This is the right-hand cover of a robot's cabinet. It closes the side, shows the programme's sign and carries two fittings. Fifty are needed a year.

Datum: x from the cabinet's middle plane, y back from its centre, z from the floor.
- The cabinet's outline is x = 157, y = ±177, z = 121 to 444, with edges rounded to 20 mm. Front and back panels end at x = 136.5.
- The front panel has two 8.8 mm sockets, 9 mm deep, opening backward at x 126, y −161, z 160 and 400.
- At the rear, M5 screws driven from behind clamp it to a face at y = 102, at x 116, z 216 and 388.
- A hood 23 mm deep on the back needs its side closed from z = 407 down to its sloping lower edge, which lies at z = 331 at the rear and 311 at the cabinet's back.
- A 16 mm push button sits at y 84, z 400. An aerial with a 6 mm stud sits at y 190, z 338; its lead runs inside.
- A large raised Z must be readable across a workshop.
- No fixing may show on the side.

The Z, the hooked fixings and the passage for the aerial lead would need a complicated mould. Fifty a year does not justify one, so the panel is printed in PA12 powder and painted.

The shell is 3 mm thick. Three strokes form the Z, standing 6 mm proud with 1.5 mm rounded edges. The long stroke runs on past the back as a fin, which closes the hood's side.

Two 8 mm pegs point forward into the front panel's sockets. The panel comes on from the side and slides 8 mm forward. Two 8 mm thick tongues then meet the rear fixing face, and their 6 mm holes take the M5 screws from behind. No fixing shows outside.

The button's 16.4 mm hole passes through the raised part. Behind the aerial, a 15 mm pocket leaves 7 mm of wall and room for the nut, and an 8 mm channel leads the cable into the cabinet.

CAD program (FreeCAD, mm):

```python
"""Right panel."""

import FreeCAD as App
import Part
from FreeCAD import Vector

CAB_W, CAB_L, CAB_LOW, CAB_TOP, CAB_R, SKIN = 314, 354, 121, 444, 20, 3
RELIEF, RELIEF_R, RELIEF_EDGE = 6, 27, 1.5
SPLIT_X = CAB_W / 2 - CAB_R
SPLIT_Y = CAB_L / 2 - CAB_R
WING_Y, WING_TOP, WING_LOW, WING_DROP = 200, 407, 331, 37.5
Z_STROKES = (  # y, z
    ((-190, 442), (-104, 317), (-61, 352), (-124, 450), (-190, 450)),
    ((-88, 450), (-38, 381), (16, 381), (-190, 202), (-190, 140), (-163, 140), (181, 450)),
    ((-160, 110), (182, WING_TOP), (WING_Y, WING_TOP), (WING_Y, WING_LOW), (19, 173), (132, 173), (190, 232), (190, 110)))
POWER_AT = (84, 400)
AERIAL_AT = (190, 338)
FLANGE = 16
PEG_X = 126
PEG_Z = (160, 400)
PEG_D = 8
PEG_L = 8
SIDE_SCREW_Z, TONGUE_W, TONGUE_T = (216, 388), 20, 8
POST, POST_AT = 30, (116, 84)
TRAY_T = 3
TRAY_Y = POST_AT[1] + POST / 2 + TRAY_T
CLEAR = {2.5: 2.9, 3: 3.4, 4: 4.5, 5: 5.5, 6: 6.6, 8: 9, 10: 11, 12: 13.5}


def outline(points, x):
    """A closed face through points (y, z), at x."""
    corners = [Vector(x, y, z) for y, z in points]
    return Part.Face(Part.makePolygon(corners + corners[:1]))


def cabinet_box(inset=0, wider=0):
    width = CAB_W + 2 * wider - 2 * inset
    length = CAB_L - 2 * inset
    box = Part.makeBox(width, length, CAB_TOP - CAB_LOW - 2 * inset,
                       Vector(-width / 2, -length / 2, CAB_LOW + inset))
    return box.makeFillet(RELIEF_R if wider else CAB_R - inset, box.Edges)


def right_of_split(shape):
    """The part of a shape beyond SPLIT_X."""
    return shape.common(Part.makeBox(CAB_W, 2 * CAB_L, 2 * CAB_TOP, Vector(SPLIT_X, -CAB_L, 0)))


WING = [(SPLIT_Y, WING_TOP), (WING_Y, WING_TOP), (WING_Y, WING_LOW), (SPLIT_Y, WING_LOW - WING_DROP)]
SOCKET_Y = FLANGE - CAB_L / 2  # the mouths of the pegs' sockets


def peg(base):
    """A peg pointing along -y, with a chamfered tip."""
    pin = Part.makeCylinder(PEG_D / 2, PEG_L, base, Vector(0, -1, 0))
    tip = min(pin.Edges, key=lambda e: e.CenterOfMass.y)
    return pin.makeChamfer(1, [tip])


def relief(stroke):
    """One raised stroke of the side, with rounded edges."""
    root = SPLIT_X - 10
    prism = outline(stroke, root).extrude(Vector(CAB_W / 2, 0, 0))
    raised = prism.common(cabinet_box(wider=RELIEF))
    rim = []
    for e in raised.Edges:
        if e.Degenerated:
            continue
        middle = (e.FirstParameter + e.LastParameter) / 2
        point = e.valueAt(middle)
        if point.x > SPLIT_X - 1 and abs(e.tangentAt(middle).x) < 0.999:
            if prism.Shells[0].distToShape(Part.Vertex(point))[0] < 0.01:
                rim.append(e)
    return right_of_split(raised.makeFillet(RELIEF_EDGE, rim))


button = True

# the long stroke runs on past the back
fin = outline(WING, SPLIT_X).extrude(Vector(CAB_R + RELIEF, 0, 0))
fin = fin.common(outline(Z_STROKES[2], SPLIT_X).extrude(Vector(CAB_R + RELIEF, 0, 0))).removeSplitter()
fin = fin.makeFillet(RELIEF_EDGE, [e for e in fin.Edges
                                   if e.CenterOfMass.x > CAB_W / 2 + RELIEF - 0.1
                                   and e.CenterOfMass.y > SPLIT_Y + 0.1])
fin = fin.fuse(outline(WING, SPLIT_X).extrude(Vector(CAB_R, 0, 0))).removeSplitter()

side = right_of_split(cabinet_box())
side = side.fuse([relief(stroke) for stroke in Z_STROKES]).removeSplitter()
side = side.fuse(fin).removeSplitter()
side = side.cut(cabinet_box(SKIN))

inside = []
for x, y, levels, thick in ((PEG_X, SOCKET_Y + 1, PEG_Z, TONGUE_T + 2), (POST_AT[0], TRAY_Y, SIDE_SCREW_Z, TONGUE_T)):
    for z in levels:
        inside.append(Part.makeBox(CAB_W / 2 - x + 6, thick, TONGUE_W, Vector(x - 8, y, z - TONGUE_W / 2)))
inside += [peg(Vector(PEG_X, SOCKET_Y + 1, z)) for z in PEG_Z]
side = side.fuse(inside).removeSplitter()

for z in SIDE_SCREW_Z:
    side = side.cut(Part.makeCylinder(CLEAR[5] / 2 + 0.25, 2 * TONGUE_T,
                                      Vector(POST_AT[0], TRAY_Y - TONGUE_T, z), Vector(0, 1, 0)))

inward = Vector(-1, 0, 0)
face_x = CAB_W / 2 + RELIEF
side = side.cut(Part.makeCylinder(3.15, RELIEF + SKIN, Vector(face_x, *AERIAL_AT), inward))
side = side.cut(Part.makeCylinder(7.5, CAB_R, Vector(face_x - RELIEF - 1, *AERIAL_AT), inward))
# the aerial lead's way
side = side.cut(Part.makeCylinder(4, 25, Vector(SPLIT_X + 8, *AERIAL_AT), Vector(0, -1, 0)))
if button:
    side = side.cut(Part.makeCylinder(8.2, 12, Vector(face_x, *POWER_AT), inward))

result = side
Part.show(result)
```
